- Locks an insulator ball into a cast iron socket, and lets a fitter free it from behind with a hook.
- Positions are from the load axis, forward to the mouth. The mouth face is at +23 mm; the back wall runs from -18 to -24 mm.
- Window in that wall: 16 mm wide, 7.3 mm high, level with the socket floor, edges rounded 0.5 mm. From the window outward, the wall's inner face rises 8° toward the mouth. Inside, the floor is 45 mm wide, with at least 6.5 mm of height out to 20 mm each side.
- The ball, 33.3 mm across and 12.1 mm high at its thinnest, enters under a 15.4 mm roof. Locked, the piece lies beneath it and must overlap that height by 1.5 mm.
- Unlocked, it clears the ball's path, stays put and cannot come out through the window.
- Pull to unlock: 25 to 250 N. It carries no line tension.
- Outdoors for 40 years, ungreased. 50,000 a year.

To add 1.5 mm of overlap under a 12.1 mm ball, the piece must be at least 4.8 mm high. A 5.5 mm strip gives 2.2 mm and still slides in the 7.3 mm window. It is half-hard 304 stainless flat wire, 1.5 mm thick with rolled edges, bent on a wire former.

Wings 40 mm across cannot pass the window. Shoulders 19 mm wide spring out inside the wall and hold the clip home, while an eye of the same width stops it outside and stands 11 mm out for the hook. Pulled 34 mm, the wings land on the window's inner edge, about 1.5 mm clear of a centred ball, and 21 mm knees hold the clip open behind the wall.

Eye and shoulders must close about 3 mm. A fold 39 mm long down the middle gives the strip the length to do so elastically. The legs stand 8 mm apart under the wings, so they have room to close. The pull, estimated near 80 N, needs a test.

The model, in CadQuery:

```python
"""Clip."""

import math
import cadquery as cq

BACK = 24  # axis to back face
WINDOW_W = 16.2  # as cast, about 16 once zinc coated
EDGE_R = 0.5  # its edges, on which the clip bears
BACK_WALL = 6  # at the window
RECESS_RISE = 8  # degrees, the wall's inner face toward the mouth, from the window outward
STRIP_W = 5.5
STRIP_T = 1.5
STRIP_R = 0.4  # its rolled edges
BEND_R = 2
WING_SPAN = 40
WING_RISE = 15  # degrees
NECK_GAP = 8  # between the legs, under the wings: room for them to close as the shoulders pass the window
CLIP_TRAVEL = 34  # from locked until the wings land on the window's inner edge
KNEE_W = 21  # the knees spring out behind the wall and hold the pulled clip back
SHOULDER_W = 19  # the shoulders spring out inside the wall and hold the clip home
LOOP_W = 19  # the eye's two lobes stop the clip against the back face
LOOP_OUT = 11  # behind the back face, for the fitter's hook
WAIST_R = 2.5  # between lobes and shoulders, where the wall lies
FLANK_ANGLE = 45  # degrees, of lobes, shoulders and knees
FOLD_L = 39  # the W's middle fold, from the eye's end: the spring that lets eye and legs through the window
SILL_Z = BACK_WALL - BACK  # the window's inner edge
AXIS_Z = BACK + LOOP_OUT
LOBE_Y = (BEND_R + LOOP_W / 2) / 2  # the middle of each lobe


def tan(degrees):
    return math.tan(math.radians(degrees))


def cos(degrees):
    return math.cos(math.radians(degrees))


def clip_leg():
    """Half of the strip's middle in y and z, as it sits when locked: fold, lobe, waist, shoulder, knee, neck and wing."""
    half_t, slope = STRIP_T / 2, tan(FLANK_ANGLE)
    bend_r, edge_r = BEND_R + half_t, EDGE_R + half_t
    loop_y, shoulder_y, knee_y = [width / 2 - half_t for width in (LOOP_W, SHOULDER_W, KNEE_W)]
    lobe_r = loop_y - LOBE_Y
    edge_y = WINDOW_W / 2 + EDGE_R  # centres of the window's rounded edges
    inner_z, outer_z = SILL_Z - EDGE_R * tan(45 - RECESS_RISE / 2), EDGE_R - BACK
    waist_z = (inner_z + outer_z) / 2
    waist_y = edge_y - edge_r / cos(FLANK_ANGLE) - (inner_z - waist_z) * slope  # its flanks bear on both edges
    landing = inner_z + CLIP_TRAVEL + edge_r / cos(WING_RISE)  # the pulled wing lands on the inner edge
    half = (90 - FLANK_ANGLE + WING_RISE) / 2  # of the angle between knee and wing
    neck_y = NECK_GAP / 2 + half_t + bend_r - bend_r * cos(half - WING_RISE) / cos(90 - half)
    neck_z, tip_z = [landing + (y - edge_y) * tan(WING_RISE) for y in (neck_y, WING_SPAN / 2)]
    fold_z = FOLD_L - half_t - AXIS_Z - bend_r  # centres of the fold and the lobe
    lobe_z = lobe_r + half_t - AXIS_Z
    leg = (
        cq.Workplane("YZ")
        .moveTo(0, fold_z + bend_r)
        .threePointArc((bend_r * cos(45), fold_z + bend_r * cos(45)), (bend_r, fold_z))
        .lineTo(bend_r, lobe_z)
        .threePointArc((LOBE_Y, lobe_z - lobe_r), (loop_y, lobe_z))
    )
    points = [
        cq.Vector(y, z)
        for y, z in (
            (loop_y, lobe_z),
            (loop_y, waist_z - (loop_y - waist_y) / slope),
            (waist_y, waist_z),
            (shoulder_y, waist_z + (shoulder_y - waist_y) / slope),
            (knee_y, neck_z - (knee_y - neck_y) / slope),
            (neck_y, neck_z),
            (WING_SPAN / 2, tip_z),
        )
    ]
    radii = [bend_r, WAIST_R + half_t, bend_r, bend_r, bend_r]
    for before, corner, after, radius in zip(points, points[1:], points[2:], radii):
        back, ahead = (before - corner).normalized(), (after - corner).normalized()
        reach = radius / math.tan(back.getAngle(ahead) / 2)  # from the corner to the bend's ends
        start, end = corner + back * reach, corner + ahead * reach
        leg = leg.lineTo(start.x, start.y).tangentArcPoint((end.x, end.y), relative=False)
    return leg.lineTo(WING_SPAN / 2, tip_z).wire()


path = clip_leg()
strip = cq.Sketch().rect(STRIP_W, STRIP_T).vertices().fillet(STRIP_R)
result = (
    cq.Workplane("XZ", origin=(0, 0, FOLD_L - STRIP_T / 2 - AXIS_Z))
    .placeSketch(strip)
    .sweep(path)
    .mirror("XZ", union=True)
)
```
